The elbow of a welding robot is open at the rear, where its belt drive is fitted. This part closes it to IP54 against dust and spatter.

Datum: the elbow's axis; x sideways, z up, in mm.

- The rim is flat and 10 wide. Its outline runs (153, 69), (153, 132), (143, 142), (143, 186), round an arc of radius 96 about (4, 214), then (5, 112), (5, 69). The six corners are rounded by 8, 8, 4, 12, 6 and 8, in this order.
- M4 threads in the rim: (147, 75), (147, 128), (138, 184), (106, 229), (73, 273), (12, 305), (−54, 284), (−86, 226), (−76, 171), (−34, 131), (11, 75), (78, 74), (112, 74).
- A 1.5 mm rubber gasket lies between.
- At (0, 210) it carries a plastic sleeve: 56 spigot, 84 flange, three M4 screws on a 72 circle, put in from outside.
- Two cables leave at (34, 93) and (60, 93), in edge grommets for 20 and 10 openings. They stay plugged in when the part comes off.
- 400 a year.

The rim is flat, so the cover is one flat blank, laser-cut from 2 mm DC01 and powder-coated. A laser cuts a free outline about as easily as a straight one, so it follows the rim exactly.

The thirteen screws stand at most 72 mm apart, which lets a 2 mm sheet press its gasket evenly, except below the two cables. Their holes are 4.5 mm.

The two cables decide the lower edge. Closed holes would trap them, so I cut notches, 20 and 10 mm wide, that run from the edge up to round ends at the cables. The cover lifts off past the cables, and the grommets fill the notches.

The cover alone does not seal this edge to IP54. From x = 24 to 65 the gasket lies under the loose ends of the grommets and an 11 mm finger of sheet without a screw, so the sheet leaves 41 mm of it not properly pressed. I therefore ask the elbow's designer for a steel strip 77 long, 10 wide and 6 thick, laid along the rim from outside under the screws at (11, 75) and (78, 74), which become 6 mm longer. The grommet ends are as thick as the sheet, so the strip squeezes them and the gasket together from 3.5 to 3.2 mm. If the rubber pushes back with 1 N/mm², the strip bows by 0.07 mm between its screws, which leaves at least 0.23 mm of squeeze. It comes off before the cover does.

A 56.4 mm hole centres the torch sleeve. Two millimetres of sheet hold fewer than three turns of an M4 thread, so the three sleeve screws get clinch nuts, pressed into 5.4 mm holes from inside.

The model, in CadQuery:

```python
"""Elbow cover, drawn flat: x is the brief's x, and y is its z. The outer face lies at z = 0, the inner face at z = 2."""

import math
import cadquery as cq


def polar(r, angle, centre=(0, 0)):
    return (centre[0] + r * math.cos(math.radians(angle)), centre[1] + r * math.sin(math.radians(angle)))


ELBOW_OFFSET = 210
J4 = (0, ELBOW_OFFSET)  # the torch sleeve's centre: x, z from the elbow's axis
CLEAR = {4: 4.5}  # ISO 273 medium
SHEET = 2
CLINCH_HOLE = 5.4
ARC_CENTRE, ARC_RADIUS = (4, 214), 96  # an end stop on the elbow stands 3.5 outside it
ELBOW_COVER = [(153, 69, 8), (153, 132, 8), (143, 142, 4), (143, 186, 12), (5, 112, 6), (5, 69, 8)]  # x, y, corner radius
ELBOW_COVER_SCREWS = [(147, 75), (147, 128), (138, 184), (106, 229), (73, 273), (12, 305), (-54, 284), (-86, 226), (-76, 171), (-34, 131), (11, 75), (78, 74), (112, 74)]  # a separate steel strip under the heads at (11, 75) and (78, 74) clamps the notched edge
TORCH_SCREWS = (3, 72)  # count, pitch circle
TORCH_SPIGOT = 56
J3_GLANDS, GLAND_HOLES, GLAND_DROP = [(34, 93), (60, 93)], (20, 10), 24  # notches in the cover's lower edge, so that it comes off past the two cables


def tangent_point(p, side):
    """Where the line from p touches the cover's arc; side: 1 anticlockwise of p, -1 clockwise."""
    dx, dy = p[0] - ARC_CENTRE[0], p[1] - ARC_CENTRE[1]
    angle = math.atan2(dy, dx) + side * math.acos(ARC_RADIUS / math.hypot(dx, dy))
    return polar(ARC_RADIUS, math.degrees(angle), ARC_CENTRE)


points = [(x, y) for x, y, r in ELBOW_COVER]

cover = (
    cq.Workplane("XY")
    .polyline(points[:4] + [tangent_point(points[3], 1)])
    .threePointArc(polar(ARC_RADIUS, 180, ARC_CENTRE), tangent_point(points[4], -1))
    .lineTo(*points[4])
    .lineTo(*points[5])
    .close()
    .extrude(SHEET)
)
for x, y, r in ELBOW_COVER:
    cover = cover.edges(cq.selectors.NearestToPointSelector((x, y, SHEET / 2))).fillet(r)

for (x, z), d in zip(J3_GLANDS, GLAND_HOLES):
    notch = (
        cq.Workplane("XY", origin=(x - d / 2, z - GLAND_DROP, 0))
        .box(d, GLAND_DROP + d / 2, SHEET, centered=False)
        .edges("|Z and >Y")
        .fillet(d / 2 - 0.1)
    )
    cover = cover.cut(notch)

result = (
    cover
    .faces(">Z").workplane(origin=(0, 0, 0))
    .pushPoints(ELBOW_COVER_SCREWS)
    .hole(CLEAR[4])
    .faces(">Z").workplane(origin=(*J4, 0))
    .hole(TORCH_SPIGOT + 0.4)
    .faces(">Z").workplane(origin=(*J4, 0))
    .polarArray(TORCH_SCREWS[1] / 2, 0, 360, TORCH_SCREWS[0])
    .hole(CLINCH_HOLE)
)
```
